Three of these pillars hold a motor plate parallel to a casting in each of a camera head's two gear drives, so 18,000 are needed a year. The facing surfaces are 14.5 mm apart; the casting has three reamed 6 mm holes, 4 mm deep, and the plate, 3 mm thick, has one such hole, one 6 mm slot and one hole of 6.4 mm. An M4 screw comes through each, reaching 4 mm past the casting's face and 5 mm past the plate's. The pillar's axis is 35.5 mm from that of a gear wheel with a tip radius of 30.35 mm, the casting's milled land is 9.6 mm across, and a bearing on the plate pushes the three sideways with 364 N at proof load.

Length and squareness decide whether the gears run parallel, so the pillar is turned from free-cutting steel bar, with its two shoulders 14.5 mm apart.

The wheel leaves 5.15 mm beside the pillar's axis. A 9 mm body keeps 0.65 mm clear of the teeth and sits fully on the 9.6 mm land.

A spigot at each end, 5.96 mm across, drops into its hole, and together they place the plate; the screws only clamp. Each spigot is 1.7 mm long, shorter than either hole is deep, so the screw head pulls on plate or casting and never on the spigot's end. Both ends are alike, so the pillar cannot be fitted the wrong way round.

One M4 thread runs right through, tapped in one pass from one end: threads cut from both ends would not meet in step. Each pillar takes about 121 N sideways. Held at both ends, that bends it with 121 × 14.5 / 2 = 880 N mm, or 13 MPa over 69 mm³. Zinc plating finishes it.

The model, in CadQuery:

```python
"""Pillar."""

import cadquery as cq

LAND_H = 0.5
PILLAR_D = 9
PILLAR_SCREW = 4
SPIGOT_D = 6
SPIGOT_L = 1.7
PLATE_Z = 15
PLAY = 0.02


def lathe(profile):
    """Revolves a list of (diameter, z) about Z."""
    return (
        cq.Workplane("XZ")
        .polyline([(d / 2, z) for d, z in profile])
        .close()
        .revolve(360, (0, 0), (0, 1))
    )


PILLAR_L = PLATE_Z - LAND_H


def pillar_profile():
    spigot, top = SPIGOT_D - 2 * PLAY, PILLAR_L + SPIGOT_L
    return [
        (spigot - 0.8, -SPIGOT_L),
        (spigot, 0.4 - SPIGOT_L),
        (spigot, 0),
        (PILLAR_D, 0),
        (PILLAR_D, PILLAR_L),
        (spigot, PILLAR_L),
        (spigot, top - 0.4),
        (spigot - 0.8, top),
    ]


pillar = lathe([(PILLAR_SCREW, -SPIGOT_L), *pillar_profile(), (PILLAR_SCREW, PILLAR_L + SPIGOT_L)])

result = pillar
```
